Near the left end of a router bed, one cross member ties the two long girders together and carries the post of a tool length probe.

Take the datum midway between the girders, level with their tops. The girders' facing walls are 1,005 apart. The member's top must lie at datum height. Cables cross underneath, from 205 below the datum down.

The post has a round foot of 90 mm. It stands 440 toward the front and 15 toward the table from the member's middle, and is held by one M10 screw from above that reaches 10 mm below the foot.

If one side's drive pushes alone, it shears the girders lengthwise against each other with 4.9 kN. Assume that this member takes all of it. Dry hall, wood dust. 80 a year.

A closed hollow section gives a flat top for the post and resists both bending and twist, with only a saw cut at each end. I use 300 x 200 x 10 in S235, cut to 1,005 and welded between the girders.

It lies flat, with the 300 side along the girders, because that is the way the load bends it. The second moment, less the rounded corners, is then 1.15 x 10⁸ mm⁴, against 0.61 x 10⁸ upright. With 4.9 kN, bending shifts the ends by 4,900 x 1,005³ / (12 x 210,000 x 1.15 x 10⁸) = 0.017 mm. On so short a member shear counts too: the two wide walls carry it on about 5,600 mm², which adds 4,900 x 1,005 / (81,000 x 5,600) = 0.011 mm and makes 0.028 mm in all. The height of 200 also keeps 5 mm above the cables.

The 10 mm wall takes the M10 thread directly, with more than six turns, so no boss or nut is needed inside. The post's foot lies wholly on the flat, clear of the 20 mm corners.

The model, in OpenSCAD:

```openscad
// Station tube. The origin is the tube's middle, 100 below the datum; X points
// toward the table, Y to the rear and Z up.

$fn = 96;

PLATE_8 = 7.94;
PLATE_10 = 9.53;
BED_W = 1600;
GIRDER_IN = 280;
GIRDER_Y = BED_W / 2 - PLATE_10 - GIRDER_IN / 2;
BED_GAP = 2 * (GIRDER_Y - GIRDER_IN / 2 - PLATE_8);  // between the girders
STATION_TUBE = [300, 200, 10, 20];  // width, height, wall, corner
POST_AT = [15, -440];

eps = 0.01;

module holes(points, d, depth) {
    for (p = points)
        translate([p.x, p.y, p.z - depth - eps])
            cylinder(d = d, h = depth + 2 * eps);
}

module rounded_rectangle(width, height, corner) {
    offset(r = corner)
        square([width - 2 * corner, height - 2 * corner], center = true);
}

module hollow_section(size, length) {
    width = size[0];
    height = size[1];
    wall = size[2];
    corner = size[3];
    rotate([90, 0, 0])
        linear_extrude(height = length, center = true)
            difference() {
                rounded_rectangle(width, height, corner);
                rounded_rectangle(width - 2 * wall, height - 2 * wall, corner - wall);
            }
}

difference() {
    hollow_section(STATION_TUBE, BED_GAP);
    holes([[POST_AT.x, POST_AT.y, STATION_TUBE[1] / 2]], 10, STATION_TUBE[2]);
}
```
